- Pivot of an endoscope holder, and also the plug by which the holder comes off its arm for the autoclave.
- Datum: mouth of the arm's socket, a reamed 8 mm hole 15.5 deep, its edge widened to 9.4.
- A spring latch with a 3 mm nose enters the socket from the side, 5 inside the mouth, and stops 3.1 from the axis. It must keep the pin in.
- Outside, the holder turns freely on two plastic bushes of bore 8, together 14 long over their flanges, where the bores have 0.5 chamfers. It mustn't rub on the socket.
- A knob 7 thick with an M5 thread closes the far end; tightening it mustn't clamp the holder.
- Load: a hand and the scope's weight, together 70 N across the pin's axis, 108.5 outside the mouth.
- Steam at 134 °C, no grease, plugged in and out daily.
- 50 a year.

Daily plugging, a latch that scrapes along it and dry bushes call for a hard, smooth surface that stands steam. So the pin is turned from stainless 420, hardened, and ground on shank and journal to 7.97.

The shank goes 15 into the socket and has a 1.4 chamfer that pushes the latch aside. A groove 3.2 wide and 6 in diameter takes the nose. Here the pin is weakest. The load's 70 N × 108.5 mm = 7.6 N m has fallen to about 5.7 at the groove, which gives 270 MPa, little for hardened steel with rounded corners. But if the groove's two bottom corners were sharp, the pin could crack there in hardening or break under the hand. So both have a radius of 0.3, which still clears the nose. The peak is then about 2.5 × 270 = 675 MPa, some half of the hardened steel's yield strength.

A 14 mm collar, 1.5 thick, rests on the socket's mouth and keeps the holder off it. The journal is 14.2 long for 14 of bushes. The knob tightens against its end, so the holder always keeps 0.2 of play. Radii of 0.5 on both sides of the collar and at the root of the thread's stud guard against cracks in hardening.

The part in FreeCAD (millimetres):

```python
"""Holder pin. Stays in the holder, which comes off with it for the autoclave when the latch is pulled. z runs from the socket's mouth into the socket."""

import math
import FreeCAD as App
import Part
from FreeCAD import Vector

RUN = 0.03  # off the shaft, for a running or locating fit
TIP_COLLAR_L = 10
SHANK_L, SHANK_COLLAR, LATCH_Z, LATCH_GROOVE = 15, 1.5, -5, (6, 3.2)  # LATCH_Z counts from a point TIP_COLLAR_L inside the socket's mouth; the groove's diameter and width
PIVOT_D = 8
PIVOT_L = 14.2
KNOB_T = 7
PITCH = {3: 0.5, 4: 0.7, 5: 0.8, 6: 1, 8: 1, 10: 1.5, 12: 1}  # M8 and M12 are fine threads


def half_section(*corners):
    """The face of a turned piece from (diameter, z) corners, all square; a third figure chamfers the corner, or rounds it if negative."""
    points = [Vector(corner[0] / 2, 0, corner[1]) for corner in corners]
    edges = []
    first = last = points[0]
    for i in range(1, len(corners)):
        point, corner = points[i], corners[i]
        if len(corner) > 2:
            size = abs(corner[2])
            following = points[(i + 1) % len(points)]
            start = point + (points[i - 1] - point).normalize() * size
            stop = point + (following - point).normalize() * size
            edges.append(Part.LineSegment(last, start).toShape())
            if corner[2] > 0:
                edges.append(Part.LineSegment(start, stop).toShape())
            else:
                centre = start + stop - point
                middle = centre + (point - centre).normalize() * size
                edges.append(Part.Arc(start, middle, stop).toShape())
            last = stop
        else:
            edges.append(Part.LineSegment(last, point).toShape())
            last = point
    edges.append(Part.LineSegment(last, first).toShape())
    return Part.Face(Part.Wire(edges))


def stud(size, root, length):
    """Corners of a threaded stud with its relief, from the shoulder at root to the axis; a negative length points down."""
    relief, minor = root + math.copysign(2, length), size - 1.4 * PITCH[size]
    return [(minor, root), (minor, relief), (size, relief), (size, root + length, 0.6 * PITCH[size]), (0, root + length)]


stock = 0

round_, end, (neck, width), latch = PIVOT_D - RUN + stock, -SHANK_COLLAR - PIVOT_L, LATCH_GROOVE, TIP_COLLAR_L + LATCH_Z
relief, *thread = stud(5, end, -KNOB_T)
section = half_section((0, SHANK_L), (round_, SHANK_L, 1.4), (round_, latch + width / 2), (neck, latch + width / 2, -0.3), (neck, latch - width / 2, -0.3), (round_, latch - width / 2), (round_, 0, -0.5),
                       (14, 0), (14, -SHANK_COLLAR), (round_, -SHANK_COLLAR, -0.5), (round_, end, 0.3), (*relief, -0.5), *thread)

result = section.revolve(Vector(0, 0, 0), Vector(0, 0, 1), 360)
Part.show(result)
```
